This upper half of a small quadcopter's folding arm holds a motor and a geared rotor, and hinges on the body. Taking the rotor axis as origin, with the lower half meeting it at z 0 and the hinge at (-52.8, 2.7), the neighbours are: a motor 7.0 mm in diameter and 20 long, lying along x at z 1.25 with its face at x -6.4; a crown gear 11.3 mm across, reaching z 4.0, and z 4.15 at its neck; a bronze bush 3.0 mm in diameter and 1.5 long, from z 4.25 up, with a 1.5 mm rotor shaft through it; a body socket of 3.5 mm bore, whose lower face is at z 3.55; a rotor hub that starts at z 6.7; and the lower half's three screws, driven from below. One is 1.2 × 4 mm at (-29.8, 0) with its head seated at z -1.6, where a recess 3.25 mm wide and 0.6 deep takes this half's boss; two are 1.0 × 4 mm at (7.25, 0) and (-5.75, -4.9), seated at z -1.85. Peak lift is 0.30 N on the rotor axis, two 0.55 mm motor leads must cross the hinge, the motor needs air in dry surroundings, and the yearly need is 200,000.

Lift bends the arm with 0.30 N × 52.9 mm = 16 mN m at the hinge. An open box in ABS with 1.05 mm walls carries that at little mass, and moulds between two plates because every opening faces up or down.

- The top lies at z 6.3, 0.4 mm under the hub.
- Two ribbed saddles, bored 7.06 mm, locate the motor, and two more ribs stop its face.
- The bush presses into a 2.96 mm bore. A shoulder with a 2.3 mm hole above keeps it from leaving upward under lift.
- The root thins to z 3.5, which leaves 0.05 mm under the socket. Its trunnion is 3.3 mm in diameter, with a 1.4 mm bore that passes both leads side by side.
- Three slots on each side ventilate the motor.

The part in FreeCAD (millimetres):

```python
"""Front arm left."""

import FreeCAD as App
import Part
from FreeCAD import Vector
import math

WALL = 1.05
RIB = 1.05
DRAFT = 1.0
SCREW_L = 4.0
PILOT_D = 0.95
BOSS_D = 3.1
HEAD_SEAT = 1.0
SPIGOT = 0.6
TIP_ROOM = 0.6
SMALL_L = 4.0
SMALL_PILOT_D = 0.8
SMALL_SINK = 0.85
ARM_HALF, ARM_EAVE, ARM_TOP, ARM_TOP_HALF = 4.7, 4.2, 6.3, 2.8
POD_R, POD_TOP_R = 7.0, 5.0
ROOT_TOP, STEP_SKEW, STEP_LEAN = 3.5, 30, 15
PIVOT = (-52.8, 2.7)
ROOT_R = 3.4
STEP_X = -45.1  # where the raised back ends on the outer side
CRANK_OUT = 31  # the front root's outer flank, degrees off the arm
CRANK_IN, ROOT_IN = -40, 6.9  # its inner flank, which makes room for a spring tongue in the lower half that holds the arm folded or open
VENT_X, VENT_PITCH, VENT_W, VENT_IN, VENTS = -18.6, 3.8, 1.8, 2.0, 3
WINDOW_X, WINDOW_W, WINDOW_Z = -11.2, 3.0, 4.7
SECTOR, SECTOR_R, SECTOR_Z = 100, 2.9, 3.5  # the opening over the gear
PEGS = [(7.5, 0.0), (-5.9, -5.2)]
PEG_D = 2.1
PEG_H = 3.3
LUG_H = 2.7
POD_SCREWS = [(7.25, 0.0), (-5.75, -4.9)]  # toward the pod's wall, for plastic all round them
TRUNNION_D = 3.3
TRUNNION_H = 1.7
WIRE_BORE = 1.4
ARM_SCREW_X = -29.8  # the lower half's tower round this screw stands 0.8 behind the motor, whose can may be 0.5 over length
MOTOR_D = 7.0
MOTOR_L = 20.0
MOTOR_X = -6.4
MOTOR_Z = 1.25
SADDLES, MOTOR_PLAY, MOTOR_STOP_Y = (-8.4, -24.6), 0.06, 2.45  # ribs round the can, which is bedded in silicone glue, and two before its face
GEAR_R = 5.6
GEAR_ROOM = 0.35
SHAFT_D = 1.5
BUSH_D = 3.0
BUSH_L = 1.5
BUSH_Z = 4.25
BUSH_TIGHT = 0.04


def lean(height, taper=DRAFT):
    return abs(height) * math.tan(math.radians(taper))


def toward(at, length, angle):
    return at[0] + length * math.cos(math.radians(angle)), at[1] + length * math.sin(math.radians(angle))


def rectangle(x0, x1, y0, y1):
    return [(x0, y0, 0), (x1, y0, 0), (x1, y1, 0), (x0, y1, 0)]


def rim(corners, inset=0.0, z=0.0):
    """The wire through corners (x, y, radius) at height z, moved inward by inset."""
    points = [Vector(x, y, z) for x, y, _ in corners]
    area = sum(a.x * b.y - a.y * b.x for a, b in zip(points, points[1:] + points[:1]))
    sense = 1 if area > 0 else -1
    bends = []
    for k, (point, (_, _, r)) in enumerate(zip(points, corners)):
        come = (point - points[k - 1]).normalize()
        go = (points[(k + 1) % len(points)] - point).normalize()
        turn = come.getAngle(go)
        convex = 1 if come.cross(go).z * sense > 0 else -1
        inward = (go - come).normalize()
        corner = point + inward * (convex * inset / math.cos(turn / 2))
        r = max(r - convex * inset, 0.25) if r else 0
        setback = r * math.tan(turn / 2)
        bends.append((corner - come * setback,
                      corner + inward * (r * (1 / math.cos(turn / 2) - 1)),
                      corner + go * setback))
    edges = []
    for (start, middle, end), (onward, _, _) in zip(bends, bends[1:] + bends[:1]):
        if (end - start).Length > 1e-5:
            edges.append(Part.Arc(start, middle, end).toShape())
        if (onward - end).Length > 1e-5:
            edges.append(Part.LineSegment(end, onward).toShape())
    return Part.Wire(edges)


def block(corners, z0, z1, inset=0.0, taper=DRAFT):
    """Extrudes an outline from z0 to z1; it narrows toward z1 by the taper."""
    start = rim(corners, inset, z0)
    if not taper:
        return Part.Face(start).extrude(Vector(0, 0, z1 - z0))
    return Part.makeLoft([start, rim(corners, inset + lean(z1 - z0, taper), z1)], True, True)


def turned(profile, at=(0, 0)):
    """Revolves a profile of (radius, z) about the upright through at."""
    points = [Vector(at[0] + r, at[1], z) for r, z in profile]
    face = Part.Face(Part.makePolygon(points + points[:1]))
    return face.revolve(Vector(at[0], at[1], 0), Vector(0, 0, 1), 360)


def post(at, d, z0, z1, taper=DRAFT, tip=0.0):
    """A round boss of diameter d at z0, narrowing toward z1, where tip is its lead-in chamfer."""
    r, way = d / 2 - lean(z1 - z0, taper), 1 if z1 > z0 else -1
    end = [(r, z1 - way * tip), (r - tip, z1)] if tip else [(r, z1)]
    return turned([(0, z0), (d / 2, z0), *end, (0, z1)], at)


def bore(at, d, z0, z1, mouth=0.0):
    """The tool for a hole that opens at z0, where mouth is its lead-in chamfer."""
    way = 1 if z1 > z0 else -1
    start = [(d / 2 + mouth, z0), (d / 2, z0 + way * mouth)] if mouth else [(d / 2, z0)]
    return turned([(0, z0), *start, (d / 2, z1), (0, z1)], at)


def screw_boss(shape, at, z0, z1, depth=SCREW_L - HEAD_SEAT + TIP_ROOM):
    """Adds a boss whose free end at z0 takes a thread-forming screw; its foot is at z1."""
    boss = post(at, BOSS_D + 2 * lean(z1 - z0, 0.6), z1, z0, 0.6)
    return shape.fuse(boss).cut(bore(at, PILOT_D, z0, z0 + depth, mouth=0.2))


def small_pilot(at, outside, inside):
    return bore(at, SMALL_PILOT_D, inside, outside + SMALL_SINK + SMALL_L + TIP_ROOM, mouth=0.15)


def root_plan():
    (x, y), r, end = PIVOT, ROOT_R, STEP_X + 8
    inner, outer = 90 - CRANK_IN, 270 - CRANK_OUT
    quarter = (outer - inner) / 4
    a, b = toward((x, y), r, inner), toward((x, y), r, outer)
    nose = [(*toward((x, y), r / math.cos(math.radians(quarter)), angle), r) for angle in (inner + quarter, outer - quarter)]
    return [(end, -ARM_HALF, 0), (end, ROOT_IN, 0),
            (a[0] + (a[1] - ROOT_IN) / math.tan(math.radians(CRANK_IN)), ROOT_IN, 3), *nose,
            (b[0] + (b[1] + ARM_HALF) / math.tan(math.radians(CRANK_OUT)), -ARM_HALF, 8)]


def arm_skin(inset=0.0):
    """The upper half of an arm as a solid; with an inset, the room inside it."""
    eave, ridge, ridge_half = ARM_EAVE - 0.38 * inset, ARM_TOP - inset, ARM_TOP_HALF - 0.45 * inset
    pod_eave, half, r = ARM_EAVE - 0.42 * inset, ARM_HALF - inset, POD_R - inset
    step = STEP_X + inset / math.cos(math.radians(STEP_SKEW))
    section = [(-half, 0), (half, 0), (half - lean(eave), eave), (ridge_half, ridge),
               (-ridge_half, ridge), (-half + lean(eave), eave), (-half, 0)]
    bar = Part.Face(Part.makePolygon([Vector(0, y, z) for y, z in section])).extrude(Vector(step - 3, 0, 0))
    behind = [(step - lean(2, STEP_SKEW), -ARM_HALF - 2, 0),
              (step + lean(2 * ARM_HALF + 2, STEP_SKEW), ARM_HALF + 2, 0),
              (-70, ARM_HALF + 2, 0), (-70, -ARM_HALF - 2, 0)]
    bar = bar.cut(block(behind, 7, 0, -lean(7 - ROOT_TOP, STEP_LEAN), STEP_LEAN))
    pod = turned([(0, 0), (r, 0), (r - lean(pod_eave), pod_eave), (POD_TOP_R - 0.46 * inset, ridge), (0, ridge)])
    root = block(root_plan(), 0, ROOT_TOP - inset, inset)
    return bar.fuse(pod).fuse(root).removeSplitter()


def arm_openings():
    """Vents of the motor, the window and the opening over the gear."""
    eave, far = ARM_EAVE - 0.25, 8
    openings = []
    for k in range(VENTS):
        x = VENT_X + (k - (VENTS - 1) / 2) * VENT_PITCH
        for way in (-1, 1):
            openings.append(block(rectangle(x - VENT_W / 2, x + VENT_W / 2, way * VENT_IN, way * 6), eave, far, taper=0))
    openings.append(block(rectangle(WINDOW_X - WINDOW_W / 2, WINDOW_X + WINDOW_W / 2, -6, 6), WINDOW_Z, far, taper=0))
    face = Part.Face(Part.makePolygon([Vector(SECTOR_R, 0, SECTOR_Z), Vector(8, 0, SECTOR_Z), Vector(8, 0, far),
                                       Vector(SECTOR_R, 0, far), Vector(SECTOR_R, 0, SECTOR_Z)]))
    face.rotate(Vector(0, 0, 0), Vector(0, 0, 1), -SECTOR / 2)
    openings.append(face.revolve(Vector(0, 0, 0), Vector(0, 0, 1), SECTOR))
    return openings


def motor_seat():
    return Part.makeCylinder((MOTOR_D + MOTOR_PLAY) / 2, MOTOR_L, Vector(MOTOR_X - MOTOR_L, 0, MOTOR_Z), Vector(1, 0, 0))


def arm():
    """The upper half of an arm."""
    ceiling, bush = ARM_TOP - WALL, BUSH_Z

    inside = post((0, 0), 2 * SECTOR_R, ceiling + 0.4, bush + 0.2, 0)
    wedge = [(-1.2, 0, 0), (*toward((-1.2, 0), 12, -SECTOR / 2), 0), (*toward((-1.2, 0), 12, SECTOR / 2), 0)]
    inside = inside.fuse(block(wedge, ceiling + 0.4, bush + 0.2, taper=0))
    for x in SADDLES:
        inside = inside.fuse(block(rectangle(x - RIB / 2, x + RIB / 2, -5, 5), ceiling + 0.4, MOTOR_Z + 1.2, taper=0))
    inside = inside.cut(motor_seat())
    for way in (-1, 1):  # the motor's face is pushed against these
        stop = rectangle(MOTOR_X, MOTOR_X + RIB, way * MOTOR_STOP_Y, way * 5)
        inside = inside.fuse(block(stop, ceiling + 0.4, MOTOR_Z - 0.6, -0.04, 0.55))
    inside = inside.cut(bore((0, 0), 2 * (GEAR_R + GEAR_ROOM), 0, bush + 0.2))
    inside = inside.common(arm_skin(WALL / 2)).removeSplitter()

    shell = arm_skin()
    for at in PEGS:
        shell = shell.fuse(post(at, PEG_D, 0, PEG_H, tip=0.15))
    shell = shell.fuse(post(PIVOT, TRUNNION_D, ROOT_TOP, ROOT_TOP + TRUNNION_H, 0, tip=0.2))
    shell = shell.removeSplitter().cut(arm_skin(WALL))
    shell = shell.fuse(inside).removeSplitter()
    for opening in arm_openings():
        shell = shell.cut(opening)
    shell = screw_boss(shell, (ARM_SCREW_X, 0), -SPIGOT, ceiling + 0.4)
    for at in POD_SCREWS:
        shell = shell.cut(small_pilot(at, -LUG_H, 0))
    shell = shell.cut(bore((0, 0), BUSH_D - BUSH_TIGHT, bush + 0.2, bush + BUSH_L, mouth=0.2))
    shell = shell.cut(bore((0, 0), SHAFT_D + 0.8, bush + BUSH_L, ARM_TOP))
    shell = shell.cut(bore(PIVOT, WIRE_BORE, ROOT_TOP - WALL, ROOT_TOP + TRUNNION_H, mouth=0.3))
    return shell.removeSplitter()


result = arm()
Part.show(result)
```
